- Job: part the wet front of a cooking machine's cabinet (pumps, water valve) from the electrics behind, and give both side covers an edge to screw to.
- Datum: the cabinet's front left corner on the floor; x right, y back, z up, in mm.
- Cabinet inside: floor at z 151.5, roof at 1,203.5, right wall at x 378.5. The left side is open at x 0, between a floor lip up to z 186 and a roof lip down to 1,159.
- Four 40 mm square tubes run through, front to back: centres at x 42 and 358.5, z 171.5 and 1,183.5.
- Front cover ends at y 328: M4 threads at y 319, z 208, 518, 828, 1,138.
- Rear cover starts at y 330: M4 threads at y 339, z 208 to 1,138 in steps of 186.
- Cable entry plate: opening 86 × 36, corners R2, centre x 244, z 1,095.
- Free depth: y 322 to 360; within 20 mm of the open left side, from y 80.
- A 20 mm water hose rises through the floor at x 80, y 333, and must stay on the front side; its grommet reaches back to y 347.
- Splashes and leaks on the front side; 300 a year.

The wall only has to stop splashes, so 1.2 mm stainless 304 is enough. It is laser-cut and bent once.

I put the sheet at y 350, behind both rows of cover screws. A single lip, 40 mm deep and bent forwards along x 0, then carries both rows, and neither row of holes opens into the electrics. The lip runs from z 188 to 1,157, which leaves 2 mm to the cabinet's own lips. Its ten holes of 5.4 mm take M4 clinch nuts, since 1.2 mm is too thin to tap.

The four tubes pass through notches of 40.4 mm. These are open at the floor and roof edges, because the tubes lie against them. The 0.2 mm left round each tube is closed with silicone, as is the rest of the edge; the sheet itself is stitch-welded. The cable opening is cut to the entry plate's size.

The model, in build123d:

```python
"""Partition. It is stitched in, and sealed all round with silicone."""

from math import cos, radians, sin, tan
from build123d import *

SKIN = 1.5
COVER = 1.2
BEND_R = 1.5
CLINCH_HOLE = 5.4
LEG_H = 150
CAB_W, CAB_H = 380, 1205
DECK = LEG_H + SKIN
CAB_ROOF = CAB_H - SKIN
TOP_LIP = 46
FLOOR_LIP = 36
COVER_FRONT_Y = 61
COVER_REAR_Y = 840
PARTITION_Y, PARTITION_LIP = 350, 40  # pumps and water lie ahead of it, the electrics behind
DOOR_TO = PARTITION_Y - 22
LEFT_FROM = PARTITION_Y - 20
DOOR_ROWS = range(208, 1150, 310)
LEFT_ROWS = range(208, 1150, 186)
DOOR_FRONT_SCREWS, DOOR_REAR_SCREWS = [[(y, z) for z in DOOR_ROWS] for y in (COVER_FRONT_Y, DOOR_TO - 9)]
LEFT_FRONT_SCREWS, LEFT_REAR_SCREWS = [[(y, z) for z in LEFT_ROWS] for y in (LEFT_FROM + 9, COVER_REAR_Y)]
ENTRY_AT = (244, 1095)
ENTRY_CUT = (86, 36)
TUBE = 40
RAIL_LEFT = 42
RAIL_RIGHT = CAB_W - SKIN - TUBE / 2


def side(x):
    """Across y and z at x; it faces right."""
    return Plane.YZ.offset(x)


def front(y):
    """Across x and z at y; it faces the front."""
    return Plane.XZ.offset(-y)


def rect(x0, y0, x1, y1, r=0):
    return [(x0, y0, r), (x1, y0, r), (x1, y1, r), (x0, y1, r)]


def centred(w, h, r=0, at=(0, 0)):
    return rect(at[0] - w / 2, at[1] - h / 2, at[0] + w / 2, at[1] + h / 2, r)


def outline(corners):
    """A face from corners (x, y) or (x, y, radius)."""
    spots, ends = [Vector(c[0], c[1]) for c in corners], []
    for k, (c, p) in enumerate(zip(corners, spots)):
        back, ahead = (spots[k - 1] - p).normalized(), (spots[(k + 1) % len(spots)] - p).normalized()
        r, half = c[2] if len(c) > 2 else 0, radians(back.get_angle(ahead)) / 2
        ends.append((p + back * r / tan(half), p + (back + ahead).normalized() * (r / sin(half) - r), p + ahead * r / tan(half)) if r else (p,))
    edges = []
    for here, there in zip(ends, ends[1:] + ends[:1]):
        if len(here) == 3:
            edges.append(Edge.make_three_point_arc(*here))
        if (there[0] - here[-1]).length > 1e-6:
            edges.append(Edge.make_line(here[-1], there[0]))
    return Face(Wire(edges))


def strip(path, t):
    """Corners of a bent sheet's section. The metal lies left of the path, or right if t is negative; a third number is the inside radius."""
    spots, near, far = [Vector(p[0], p[1]) for p in path], [], []
    ways = [(b - a).normalized() for a, b in zip(spots, spots[1:])]
    for k, (corner, p) in enumerate(zip(path, spots)):
        a, b = ways[max(k - 1, 0)], ways[min(k, len(ways) - 1)]
        q = p + Vector(-a.Y - b.Y, a.X + b.X) * t / (1 + a.dot(b))
        r = corner[2] if len(corner) > 2 else BEND_R
        radii = (0, 0) if k in (0, len(ways)) else (r + abs(t), r) if a.cross(b).Z * t > 0 else (r, r + abs(t))
        near.append((p.X, p.Y, radii[0]))
        far.append((q.X, q.Y, radii[1]))
    return near + far[::-1]


def pad(plane, corners, depth, mode=Mode.ADD):
    extrude(plane * outline(corners), amount=abs(depth), dir=plane.z_dir * (1 if depth > 0 else -1), mode=mode)


def pocket(plane, corners, depth):
    pad(plane, corners, depth, Mode.SUBTRACT)


def rounds(plane, spots, d, depth, mode=Mode.ADD):
    discs = [plane * Face(Wire.make_circle(d / 2, Plane((x, y, 0)))) for x, y in spots]
    extrude(discs, amount=abs(depth), dir=plane.z_dir * (1 if depth > 0 else -1), mode=mode)


def holes(plane, spots, d, depth):
    rounds(plane, spots, d, depth, Mode.SUBTRACT)


def flange(a, b, inward, toward, length, t=SKIN, angle=90):
    """Bends a flange off a plate, with a relief at each end. a to b is the outer corner; inward runs along the plate, toward through it."""
    a, b, normal = Vector(a), Vector(b), Vector(inward).cross(Vector(toward))
    plane, span = Plane(a if normal.dot(b - a) > 0 else b, inward, normal), (b - a).length
    zone = (BEND_R + t) / tan(radians(angle / 2))
    pocket(plane.offset(-2), rect(-5, -1, zone + 1.5, t + 1), span + 4)
    pad(plane, strip([(length * cos(radians(angle)), length * sin(radians(angle))), (0, 0), (zone + 2.5, 0)], t), span)


edge, back = SKIN + 0.2, PARTITION_Y + COVER
with BuildPart() as part:
    pad(front(PARTITION_Y), [(edge, DECK, 3), (CAB_W - SKIN, DECK), (CAB_W - SKIN, CAB_ROOF), (edge, CAB_ROOF, 3)], -COVER)
    flange((0, back, LEG_H + FLOOR_LIP + 2), (0, back, CAB_H - TOP_LIP - 2), (1, 0, 0), (0, -1, 0), PARTITION_LIP, COVER)
    for x in (RAIL_LEFT, RAIL_RIGHT):
        for z in (DECK + TUBE / 2, CAB_ROOF - TUBE / 2):
            pocket(front(PARTITION_Y), centred(TUBE + 0.4, TUBE + 0.4, at=(x, z)), -COVER)
    pocket(front(PARTITION_Y), centred(*ENTRY_CUT, 2, ENTRY_AT), -COVER)
    holes(side(0), DOOR_REAR_SCREWS + LEFT_FRONT_SCREWS, CLINCH_HOLE, COVER)

result = part.part
```
